A pipette's battery must come out without tools: the user squeezes two side contacts and lifts this cover off backward, with its pack. Stations run from the top of the handle, heights back from its seam, in mm.
- Pack: 32 x 21 x 21, 34 g, centred on station 27, its back at height 20.5; taped into the cover.
- Handle: the opening's edge curves from station 4.5 down to height 8.5 at station 27, and up to 46.7. Bulkheads 17.5 to 18.9 either side of station 27 have slots 11.45 wide at height 14, which widen toward the seam by 0.5° a side.
- Contacts: 6 across, at station 27, height 8.5, on leaf springs, each with a barb that latches under a lug in the handle. Each leaf's foot lies 12.9 from the centre plane, with two 1.6 holes, 3.8 apart, 14.4 headward of the contact.
- Squeeze: 7.9 N each, 12.2 from the leaf's root. At rest the leaf's end, 5.4 tipward and 14.6 out, presses outward with 1.5 N.
- 5,000 a year; 70% ethanol.

What leaves the handle here is a cover, a pack and two sprung contacts, so one moulding has to locate them all. It is PC-ABS, injection moulded, with an outer wall near 2 mm.

Two end walls, 1.4 mm thick and 32 mm apart, hold the pack lengthwise, and two ribs meet its back at height 20.5. Tape keeps it there when the cover is lifted off. Each end wall has two tongues that run in the bulkhead's slot with about 0.1 mm of play a side at height 14 and, as both are drafted, 0.35 mm at the tongues' ends. Without the tongues the cover could roll off one latch.

A cheek on each side gives the leaf a flat seat with two rivet holes. A squeeze puts 7.9 x 12.2 = 96 N mm into it, so the cheek is joined to the end wall beside it. A stop outside each leaf's end takes the 1.5 N at rest.

The cover's edge forms half of a 7.5 mm hole round each contact, 0.75 mm clear of it. The handle forms the other half, so the contact lifts away with the cover.

The part in CadQuery (millimetres):

```python
"""Battery cover."""

import math
import cadquery as cq

FORM = [(-2, 17.3, 15, 4.5, 20, 3.2), (7, 18.7, 16.8, 4.5, 23, 3.2), (17, 19.1, 17.5, 4.5, 24, 3.2), (28, 18.8, 17.8, 4.4, 24, 3.2),
        (39, 18.2, 18, 4, 24, 3), (49, 17.5, 17.8, 3.3, 23.8, 2.9), (56.5, 17.1, 17, 2.9, 23.7, 2.8), (63, 16.8, 18.5, 2.7, 23.6, 2.7),
        (68, 16.5, 21.5, 2.4, 23.5, 2.7), (71.7, 16.3, 27, 2.2, 23.5, 2.6), (73.8, 16.2, 33.5, 2, 23.5, 2.6), (76, 16.1, 38, 1.9, 23.5, 2.6),
        (79.3, 16, 36.5, 1.9, 23.5, 2.6), (83.5, 15.8, 31, 2, 23.5, 2.5), (91, 15.4, 25, 2.1, 23.5, 2.5), (101, 14.9, 20.5, 2.2, 22.5, 2.4),
        (113, 14.2, 17, 2.2, 20.5, 2.3), (126, 13.4, 14.5, 2.1, 16.5, 2.1), (139, 12.5, 12.5, 2, 12.5, 2)]
HANDLE_X, WALL, SEAM, DRAFT = FORM[-1][0], 2, 0.2, 1.5
HEAD_R, HEAD_EDGE = 75, 4
NECK_X = 142
COVER_SEAM = [(4.5, 26), (6, 20.5), (11, 14.5), (19, 10), (27, 8.5), (36, 10), (43, 14), (46.1, 20), (46.7, 26)]
COVER_GAP, NOTCH_D, PINHOLE, PINHOLE_D = 0.04, 7.5, (39.7, 14.3), 1.5
CONTACT_X = 27
CONTACT_H = 8.5
PACK_X = 27
PACK_L = 32
PACK_W = 21
PACK_H = 10
RIB_T = 1.4
TONGUE_Z = 5
CHEEK_Z = 12.9
CRADLE = PACK_L / 2 + RIB_T / 2
LATCH_Z = 14.3
LEAF_T = 0.3
LEAF_W = 7.4
LEAF_ROOT = 14.8
LEAF_TIP = 5.4
RIVET_HOLE = 1.6
RIVETS = [(-2.2, -1.9), (-2.2, 1.9)]


def blocks(places, length, width, z0, z1, taper=0):
    """Ribs or pockets of length x width at z0, which narrow by taper toward z1."""
    return cq.Workplane("XY", origin=(0, 0, z0)).pushPoints(places).rect(length, width).extrude(z1 - z0, taper=taper)


def arch(half, height, n, lean=0):
    """Points of half a superellipse: n = 2 is round, 4 nearly square."""
    rays = [(math.cos(k * math.pi / 12), math.sin(k * math.pi / 12)) for k in range(13)]
    unit = [(c / (r := (abs(c) ** n + abs(s) ** n) ** (1 / n)), s / r) for c, s in rays]
    return [((half - lean * height * s) * c, height * s) for c, s in unit]


def stations(side):
    """FORM eased into a smooth run of close rows: station, half width, depth, fullness."""
    rows = [(x, w, *(rest[:2] if side == "front" else rest[2:])) for x, w, *rest in FORM]
    for _ in range(4):
        mids = [tuple((p + q) / 2 for p, q in zip(a, b)) for a, b in zip(rows, rows[1:])]
        eased = [tuple((p + 6 * q + r) / 8 for p, q, r in zip(a, b, c)) for a, b, c in zip(rows, rows[1:], rows[2:])] + [rows[-1]]
        rows = [rows[0], *(row for pair in zip(mids, eased) for row in pair)]
    return rows


def half_body(side, inset=0):
    """The front or back half of the handle on z = 0. With an inset: the room inside, which reaches below the seam."""
    rows, base, lean, sections = stations(side), SEAM - inset / 2, math.tan(math.radians(DRAFT)), []
    for x, _, _, n in rows[::8]:
        w, h = (min(r[i] - math.sqrt(inset ** 2 - (r[0] - x) ** 2) for r in rows if abs(r[0] - x) <= inset) for i in (1, 2))
        points = [cq.Vector(x, y, base + z) for y, z in arch(w, h - base, n, lean)]
        ends = [cq.Vector(0, -lean, way) * ((h - base) * math.pi / 12) for way in (1, -1)]
        curve = cq.Edge.makeSpline(points, tangents=ends, parameters=[float(k) for k in range(13)], scale=False)
        sections.append(cq.Wire.assembleEdges([curve, cq.Edge.makeLine(points[-1], points[0])]))

    radius = HEAD_R - inset
    end = HANDLE_X - inset if inset else NECK_X
    head = (
        cq.Workplane("XY")
        .moveTo(inset, 0)
        .threePointArc((HEAD_R, -radius), (end, -math.sqrt(radius ** 2 - (end - HEAD_R) ** 2)))
        .lineTo(end, 0)
        .close()
        .revolve(360, (0, 0, 0), (1, 0, 0))
    )
    return (
        cq.Workplane(obj=cq.Solid.makeLoft(sections))
        .intersect(head)
        .edges()
        .filter(lambda e: e.BoundingBox().xmax < 10 and e.BoundingBox().zmax > 10)
        .fillet(HEAD_EDGE - inset)
    )


def cover_room(inset=0):
    """All that lies beyond the cover's seam."""
    seam = cq.Edge.makeSpline([cq.Vector(x, z, 0) for x, z in COVER_SEAM])
    edge = []
    for k in range(25):
        point, along = seam.positionAt(k / 24), seam.tangentAt(k / 24)
        edge.append((point.x - along.y * inset, point.y + along.x * inset))
    return cq.Workplane("XZ").spline(edge).close().extrude(25, both=True)


def rivet_holes():
    """The holes in both cheeks of the cover."""
    places = [(LEAF_ROOT + x, CONTACT_H + h) for x, h in RIVETS]
    return cq.Workplane("XZ").pushPoints(places).circle(RIVET_HOLE / 2).extrude(CHEEK_Z + RIB_T, both=True)


def pinhole():
    return cq.Workplane("XY", origin=(*PINHOLE, 24)).circle((PINHOLE_D + 0.2) / 2).extrude(-12, taper=1)


sides = (-1, 1)

# ribs behind the pack, and a stop for the tip of each leaf
room = (
    half_body("rear", WALL)
    .cut(blocks([(PACK_X, -4), (PACK_X, 4)], 2 * CRADLE, 1.3, 26, PACK_H + PACK_W / 2))
    .cut(blocks([(CONTACT_X + LEAF_TIP - RIB_T / 2, way * (LATCH_Z + LEAF_T + 1.45)) for way in sides], RIB_T, 3, 18, CONTACT_H + 0.8, taper=0.5))
)

# end walls, their tongues, and the cheeks that carry the leaves
cradle = (
    blocks([(PACK_X + way * CRADLE, 0) for way in sides], RIB_T, 2 * CHEEK_Z - 0.2, 24, 0.5, taper=0.5)
    .union(blocks([(PACK_X + way * (CRADLE + RIB_T - 0.3), y) for way in sides for y in (-TONGUE_Z, TONGUE_Z)], 2, RIB_T, 24, 0.5, taper=0.5))
    .union(blocks([(LEAF_ROOT - 2.6, way * (CHEEK_Z - RIB_T / 2)) for way in sides], 5, RIB_T + 0.25, 24, CONTACT_H - LEAF_W / 2, taper=0.5))
    .intersect(half_body("rear", WALL / 2))
    .cut(rivet_holes())
)

part = half_body("rear").intersect(cover_room(COVER_GAP)).cut(room).union(cradle)
for way in sides:  # a guard beside each contact
    ellipses = [
        cq.Wire.makeEllipse(a, b, cq.Vector(CONTACT_X, way * y, CONTACT_H + h), cq.Vector(0, 0, 1), cq.Vector(1, 0, 0))
        for a, b, y, h in ((3.2, 2.2, 18.2, 2.5), (1.8, 1.3, 17.2, 5.7))
    ]
    part = part.union(cq.Workplane(obj=cq.Solid.makeLoft(ellipses)))

notch = (
    cq.Workplane("XZ", origin=(CONTACT_X, 0, CONTACT_H - 2))
    .slot2D(4 + NOTCH_D, NOTCH_D, 90)
    .extrude(25, both=True)
)

result = part.cut(notch).cut(pinhole())
```
